On each side of a tracked robot, a 2 kg sheet skirt hides the running gear. Five supports hold it, and this is the foremost. To change a track, the front idler wheel slides into the space where this part stands, so a mechanic must be able to take it out from outside and put it back.

- Datum: outer face of the mounting plate. The plate is 12 mm thick, with an M16 × 1.5 thread through it; the hull lies directly behind.
- The skirt's inner face is 212 mm out. The skirt is 3 mm thick and held by an M6 × 16 screw on the same axis.
- At full wheel travel a damper spring comes within 15 mm of the axis.
- Mud, water, and knocks on the skirt.
- 120 a year.

Because it comes out at every track change, the part is its own screw: a hexagon bar with a stud at one end, turned from free-cutting steel and zinc-plated. A 22 mm hexagon takes a spanner anywhere along its length. Its corners reach 12.7 mm from the axis, which passes the damper spring by just over 2 mm; a 27 mm hexagon could touch.

The body is 212 mm long, from plate to skirt. The M16 × 1.5 stud is 11.5 mm long, so the shoulder seats on the plate before the end reaches the hull. A relief behind the thread lets that shoulder sit flat. The outer end has an M6 thread 16 mm deep, for the 13 mm of screw that pass the skirt.

The model, in build123d:

```python
"""Front standoff. z points outward from the robot's middle; the mounting plate's outer face is at z = 235."""

import math
from build123d import *

COARSE = {3: 0.5, 4: 0.7, 5: 0.8, 6: 1, 8: 1.25, 10: 1.5, 12: 1.75, 16: 2, 20: 2.5}
FINE = 1.5
POST_TAP = 16
HULL_X = 223
PLATE_T = 12
PLATE_X = HULL_X + PLATE_T
STANDOFF_STUB = 16
SKIRT_X = 450
SKIRT_T = 3
STANDOFF_HEX = 22
DOWN = (Align.CENTER, Align.CENTER, Align.MAX)
CUT = Mode.SUBTRACT


def stud_down(d, pitch, shoulder, length):
    """A thread below a shoulder, with its relief."""
    root, relief = d - 1.5 * pitch, shoulder - 2 * pitch
    return [(0, shoulder - length), (d, shoulder - length, 0.75 * pitch), (d, relief), (root, relief), (root, shoulder)]


def corners(across_flats):
    return across_flats / math.cos(math.radians(30))


STANDOFF_END = SKIRT_X - SKIRT_T
FRONT_STANDOFF_SECTION = [*stud_down(STANDOFF_STUB, FINE, PLATE_X, PLATE_T - 0.5), (corners(STANDOFF_HEX), PLATE_X, 1), (corners(STANDOFF_HEX), STANDOFF_END, 1), (0, STANDOFF_END)]


def chamfered(section):
    """The (radius, z) corners of a half section, with its chamfers worked in."""
    points, out = [Vector(p[0] / 2, p[1]) for p in section], []
    for k, (p, given) in enumerate(zip(points, section)):
        near = (points[k - 1], points[(k + 1) % len(points)])
        out += [p + (q - p).normalized() * given[2] for q in near] if len(given) > 2 else [p]
    return [(p.X, p.Y) for p in out]


def outline(points, radius=0, plane=Plane.XY):
    """A closed sketch through points, with round corners."""
    turning = sum(a[0] * b[1] - a[1] * b[0] for a, b in zip(points, [*points[1:], points[0]]))
    with BuildSketch(plane) as sketch:
        Polygon(*(points if turning > 0 else points[::-1]), align=None)
        if radius:
            fillet(sketch.vertices(), radius)
    return sketch.sketch


def turn(section, mode=Mode.ADD):
    """Revolves a half section about z."""
    revolve(outline(chamfered(section), plane=Plane.XZ), Axis.Z, mode=mode)


def sink(d, depth, *places):
    """Holes that go down from each place."""
    with Locations(*places):
        Cylinder(d / 2, depth, align=DOWN, mode=CUT)


def pilot_depth(d, depth):
    return depth + 2 * COARSE[d]


def tap(d, depth, *places):
    """Blind threads that go down from each place, with the tap drill's hole under them."""
    sink(d, depth, *places)
    sink(round(d - COARSE[d], 1), pilot_depth(d, depth), *places)


def make_from_hexagon(section, across_flats):
    with BuildPart() as piece:
        with BuildSketch(Plane.XY.offset(section[0][1])):
            RegularPolygon(across_flats / 2 - 0.01, 6, major_radius=False)
        extrude(amount=section[-1][1] - section[0][1])
        turn(section, Mode.INTERSECT)
    return piece.part


with BuildPart() as standoff:
    add(make_from_hexagon(FRONT_STANDOFF_SECTION, STANDOFF_HEX))
    tap(6, POST_TAP, (0, 0, STANDOFF_END))

result = standoff.part
```
